The spindle of a router rides up and down on this plate. Heights are from the underside of the spindle's clamp, widths from the middle.

- Behind: four size 25 blocks at ±80 mm, heights 153 and 273 mm, M6 holes 35 × 35 mm, 8 mm deep. Between them is the ball nut's carrier, 70 mm wide, from 234 to 294 mm, with M6 holes at ±28 mm, heights 244 and 262 mm, 14 mm deep.
- In front: the clamp, 90 mm high, which must be turned slightly to square the spindle. A chain bracket has M5 screws at +85 mm, heights 243 and 285 mm. An oil distributor has M5 screws at -75 and -15 mm, height 348 mm; its 4 mm tubes pass through the plate to the blocks at ±22 mm, height 221 mm, and to the ball nut in the middle, at 300 mm.
- At the sides: fixed cheeks, 240 mm apart.

Travel is 415 mm. One switch on the left cheek must sense both ends; it is at 18 mm when the slide is 10 mm under its top. At the bottom, the carriage behind ends 111 mm above datum. The cutter bends the plate with 240 N m at the lower blocks.

Everything on this plate is lifted, so it is 6061-T6, 30 mm thick, milled on both faces. Its 236 mm width leaves 2 mm to each cheek.

The switch sets the length. Two steel dogs, 422 mm apart, bring one or the other before it at the ends of travel. With room to screw them on, the plate is 445 mm long.

The clamp turns about a 6 mm dowel at its middle. Its four M8 screws come from behind at 22 and 68 mm, so with the slide down they clear the carriage and a key reaches them.

Block screws are sunk 17 mm from the front, which leaves 13 mm of plate; a 20 mm screw then enters the block by 7 of its 8 mm. Across a row of four sunk holes the plate sees 240,000 / (192 × 30² / 6) = 8 MPa.

CAD program (build123d, mm):

```python
"""Slide plate. y is the height above the floor with the slide 10 mm under its top, so the clamp's underside is at y = 1372; the plate's front face lies on z = 0."""

from build123d import *

SHEET = 3
X_WORK = (-1370, 680)
Z_RANGE = (-405, 10)
X_OVERRUN = 25
X_RANGE = (X_WORK[0] - X_OVERRUN, X_WORK[1] + X_OVERRUN)
CARRIAGE_X = -sum(X_RANGE) / 2
GUIDE = {
    25: dict(w=23, h=22, waist=16.6, pitch=60, screw=6, sink=9, top=40, gap=5.5, wide=48, long=84, steel=58, holes=35, deep=8),
    30: dict(w=28, h=26, waist=20.5, pitch=80, screw=8, sink=12, top=45, gap=6, wide=60, long=97.4, steel=70, holes=40, deep=10),
}
X_PAD = (30, 12, 8, 5)
BEAM_FRONT = -815
BEAM_LOW = 1088
BEAM_H = 280
BEAM_TOP = BEAM_LOW + BEAM_H
DOWEL_TIGHT = {6: 5.98, 10: 9.98}
OIL_WAY = 14
X_RAIL_Y = BEAM_FRONT - X_PAD[2]
PLATE_T = 30
PLATE_TOP = 1700
PLATE_BACK = X_RAIL_Y - GUIDE[25]["top"]
PLATE_FRONT = PLATE_BACK - PLATE_T
Z_RAIL_X = 80
Z_BLOCK_Z = (1525, 1645)
SLIDE_W, SLIDE_T, SLIDE_LOW, SLIDE_TOP = 236, 30, 1365, 1810
SLIDE_BACK = PLATE_FRONT - GUIDE[25]["top"]
SLIDE_FRONT = SLIDE_BACK - SLIDE_T
NUT_FLANGE_T = 12
RING = (26, 38, 12)  # buffer rings on the screw
NUT_TOP = PLATE_TOP - RING[2] - Z_RANGE[1]
NUT_BLOCK_SCREWS = [(sx * 28, z) for sx in (-1, 1) for z in (-32, -50)]
HEAD_H = 30
HEAD_TOP = PLATE_TOP + HEAD_H
Z_DOG = (12, 22, 22)
Z_DOG_HOLES = 5.5
MOTOR_PLATE_T = 8
POST_L = 65
SHELF_TOP = HEAD_TOP + MOTOR_PLATE_T + POST_L + SHEET
CLAMP_LOW = 1372
CLAMP_H = 90
CLAMP_SCREW_Z = (22, 68)
CLAMP_SCREW_X = 100
CLAMP_PIVOT = 6
OIL_BLOCK, OIL_BLOCK_HOLES, OIL_WAYS = (-45, 1720), 30, [(-22, 1593), (22, 1593), (0, NUT_TOP - NUT_FLANGE_T / 2)]
LINK = 122
KNUCKLE = 30
Y_LINK = 100
LINK_TURN = 116  # the joints of the X and Z chains stop just past what their loops need
ANCHOR_L = 70
END_SCREWS = (40, 82)
X_LOOP, Y_LOOP, Z_LOOP, X_CHAIN_Y, Z_CHAIN_X, Y_CHAIN_X = 144, 250, 132, -676, 85, -1223
TRAY_Z = 80
CHAINS = {
    "Y": dict(start=(Y_CHAIN_X, 400, TRAY_Z + KNUCKLE), run=(0, -1, 0), across=(0, 0, 1), loop=Y_LOOP, pitch=Y_LINK, turn=55, links=22, bent=4, reach=1225, sense=-1, ends=("base", "gantry")),
    "X": dict(start=(233, X_CHAIN_Y, BEAM_TOP + SHEET + KNUCKLE), run=(1, 0, 0), across=(0, 0, 1), loop=X_LOOP, pitch=LINK, turn=LINK_TURN, links=12, bent=2, reach=299, sense=1, ends=("gantry", "carriage")),
    "Z": dict(start=(CARRIAGE_X + Z_CHAIN_X, SLIDE_FRONT - KNUCKLE + Z_LOOP, SHELF_TOP + ANCHOR_L), run=(0, 0, 1), across=(0, -1, 0), loop=Z_LOOP, pitch=LINK, turn=LINK_TURN, links=7, bent=2, reach=-179, sense=1, ends=("carriage", "slide")),
}
THREAD = {4: 0.7, 5: 0.8, 6: 1, 8: 1.25, 10: 1.5, 12: 1.75, 16: 2}
CLEAR = {4: 4.5, 5: 5.5, 6: 6.6, 8: 9, 12: 13.5, 16: 17.5}
SINK = {4: 8, 5: 10, 6: 11, 8: 14}
X = Vector(1, 0, 0)
Z = Vector(0, 0, 1)
DOWN = (Align.CENTER, Align.CENTER, Align.MAX)
SIDES = (1, -1)  # right, left


def on(origin, z, x=None):
    """A place whose z axis, and x axis if it matters, point the given ways."""
    return Location(Plane(origin, x_dir=x, z_dir=z))


def level(points, z=0):
    return [Pos(x, y, z) for x, y in points]


def square(pitch, x=0, y=0):
    return [(x + sx * pitch / 2, y + sy * pitch / 2) for sx in (-1, 1) for sy in (-1, 1)]


def drilled(d, depth, places):
    with Locations(*places):
        Cylinder(d / 2, depth, align=DOWN, mode=Mode.SUBTRACT)


def blind_tapped(d, depth, places):
    drilled(d, depth, places)
    drilled(d - THREAD[d], depth + 3 * THREAD[d], places)


def counterbored(d, through, sink, places):
    drilled(CLEAR[d], through, places)
    drilled(SINK[d], sink, places)


def block(x, y, z, mode=Mode.ADD):
    """A box between two values on each axis."""
    with Locations((sum(x) / 2, sum(y) / 2, sum(z) / 2)):
        Box(abs(x[1] - x[0]), abs(y[1] - y[0]), abs(z[1] - z[0]), mode=mode)


def oil_block_screws(x, y):
    return [(x + s * OIL_BLOCK_HOLES, y) for s in SIDES]


Z_BLOCK_SCREWS = [p for s in SIDES for z in Z_BLOCK_Z for p in square(GUIDE[25]["holes"], s * Z_RAIL_X, z)]
SLIDE_SINK = 17
NUT_BLOCK_TOP = NUT_TOP - NUT_FLANGE_T
SLIDE_NUT_SCREWS = [(x, NUT_BLOCK_TOP + z) for x, z in NUT_BLOCK_SCREWS]
CLAMP_SCREWS = [on((s * CLAMP_SCREW_X, CLAMP_LOW + z, -SLIDE_T), -Z) for s in SIDES for z in CLAMP_SCREW_Z]
SLIDE_PIVOT, CLAMP_SINK = on((0, CLAMP_LOW + CLAMP_H / 2, 0), Z), 19
Z_DOGS = [on(((Z_DOG[0] - SLIDE_W) / 2, z, -SLIDE_T), -Z, X) for z in (SLIDE_LOW + Z_DOG[1] / 2 + 1, SLIDE_TOP - Z_DOG[1] / 2)]
Z_DOG_SCREWS = [(0, s * Z_DOG_HOLES) for s in SIDES]

pin = CHAINS["Z"]["start"][2] + CHAINS["Z"]["reach"]
with BuildPart() as plate:
    block((-SLIDE_W / 2, SLIDE_W / 2), (SLIDE_LOW, SLIDE_TOP), (-SLIDE_T, 0))
    counterbored(6, SLIDE_T, SLIDE_SINK, level(Z_BLOCK_SCREWS + SLIDE_NUT_SCREWS))
    counterbored(8, SLIDE_T, CLAMP_SINK, CLAMP_SCREWS)
    blind_tapped(5, 12, level([(Z_CHAIN_X, pin - u) for u in END_SCREWS] + oil_block_screws(*OIL_BLOCK)))
    blind_tapped(4, 10, [at * p for at in Z_DOGS for p in level(Z_DOG_SCREWS)])
    drilled(DOWEL_TIGHT[CLAMP_PIVOT], 14, [SLIDE_PIVOT])
    drilled(OIL_WAY, SLIDE_T, level(OIL_WAYS))

result = plate.part
```
